- Closes the underside of a robot arm's cast foot, which holds cables and a circuit board, against coolant and dirt.
- The foot has a round pocket from below, 272 mm across and 14 mm deep. Datum: the pocket's floor and centre.
- In that floor are five M6 threads, 13 mm deep, evenly spaced on a 250 mm circle, and a recess 230 mm across and 4 mm deep with an O-ring 220 × 5 mm.
- The foot stands on a flat machined pad, so nothing may project from the pocket.
- No load but the seal's push.
- It is opened only for repair. 150 a year.

The O-ring stands 1 mm proud of its recess, so any flat cover drawn against the pocket's floor squeezes it by 20%. A plain disc is enough, and no groove has to be turned in it.

Depth sets the thickness. Of the 14 mm, an M6 cap head takes 6, which leaves 8. At 5 mm the plate keeps the heads 3 mm clear of the pad, and M6 × 16 screws reach 11 mm into the threads.

The disc is 268 mm across, with 2 mm of play all round, and has five 6.6 mm holes on the 250 mm circle. The seal lies inside the screws, so they need no sealing.

It is laser cut from S235 and zinc plated. Plating keeps the sealing face thin and even, and nobody sees the plate.

CAD program (OpenSCAD, mm):

```openscad
// Bottom plate. Its sealing face lies at z = 0, on the pocket's floor, and z points down, out of the pocket.

$fn = 96;

PLATE_D = 268;
PLATE_THICK = 5;
CLEAR = 6.6; // M6
PLATE_SCREWS = 5;
eps = 0.5;

module ring(d, count) {
    for (k = [0 : count - 1])
        rotate([0, 0, k * 360 / count])
            translate([d / 2, 0, 0])
                children();
}

// Clearance holes in the piece that lies under the screws' heads.
module cleared(d, grip) {
    translate([0, 0, -eps])
        cylinder(d = d, h = grip + 2 * eps);
}

difference() {
    cylinder(d = PLATE_D, h = PLATE_THICK, $fn = 360);
    ring(250, PLATE_SCREWS)
        cleared(CLEAR, PLATE_THICK);
}
```
